- Heart of a robot's ankle: it lets the foot pitch and roll about two axes that meet in one point, the datum.
- Pitch, 50° one way and 30° the other: Ø8 pins run in bushes in the shin's cheeks, which are 6.5 thick; the bushes' flanges add 1 inside. Between the bushes' flanges there is 25.0 of room, centred on the datum.
- Roll, ±25°: a Ø8 pin, square to the first, runs in the foot's lugs. Here there is 15.0 between the flanges, which are Ø15.
- The flanges take the thrust and need about 0.1 play each.
- The pins must not move in the cross.
- Push rods and body weight press on it with up to 4.2 kN.
- Two in each robot, so 200 a year.

Two pins of Ø8 have to cross inside 15 mm, so little metal is left round them. That calls for 42CrMo4, milled from bar and blackened.

The middle is a block of 14.8, which leaves 0.1 to each flange of the foot's lugs. Along the pitch axis it grows into a Ø14 barrel, 24.8 long, with the same play at the cheeks. The barrel's sides lie 7 from the roll axis's middle and the flanges at 7.5, so it passes between them.

Both holes are reamed to Ø7.98 and run right through, so the dowels, ISO 2338 pins of unhardened steel, press in tight. The roll dowel goes through in one piece. The pitch axis is made of two short ones, which end against it. The barrel holds each over 8.4 and leaves a wall of 3. At 2.1 kN a side, with about 4.4 from the barrel's end to the cheek's middle, a dowel bends with about 180 MPa.

The model, in CadQuery:

```python
"""Ankle cross."""

import cadquery as cq

PIN_PRESS = 0.02
PIN_D = 8
CROSS_R = 12
CHEEK_X = 20
LUG = (8.5, 15)
BUSH_LONG, BUSH_FLANGE, END_PLAY = 6.5, (15, 1), 0.1  # flanged wrapped bush 8 x 10 x 7.5 (ISO 3547-1): its length under the flange; the flanges face the cross and take its thrust
CHEEK_IN = CHEEK_X - BUSH_LONG
CROSS_HALF, CROSS_BODY = CHEEK_IN - BUSH_FLANGE[1] - END_PLAY, LUG[0] - BUSH_FLANGE[1] - END_PLAY

half = CROSS_BODY
bore_r = (PIN_D - PIN_PRESS) / 2

result = (
    cq.Workplane("XY")
    .box(2 * half, 2 * half, 2 * half)
    .edges("|X")
    .fillet(2)
    .union(cq.Workplane("YZ").cylinder(2 * CROSS_HALF, (PIN_D + 6) / 2))
    .cut(cq.Workplane("YZ").cylinder(2 * CROSS_HALF, bore_r))
    .cut(cq.Workplane("XZ").cylinder(2 * CROSS_R, bore_r))
)
```
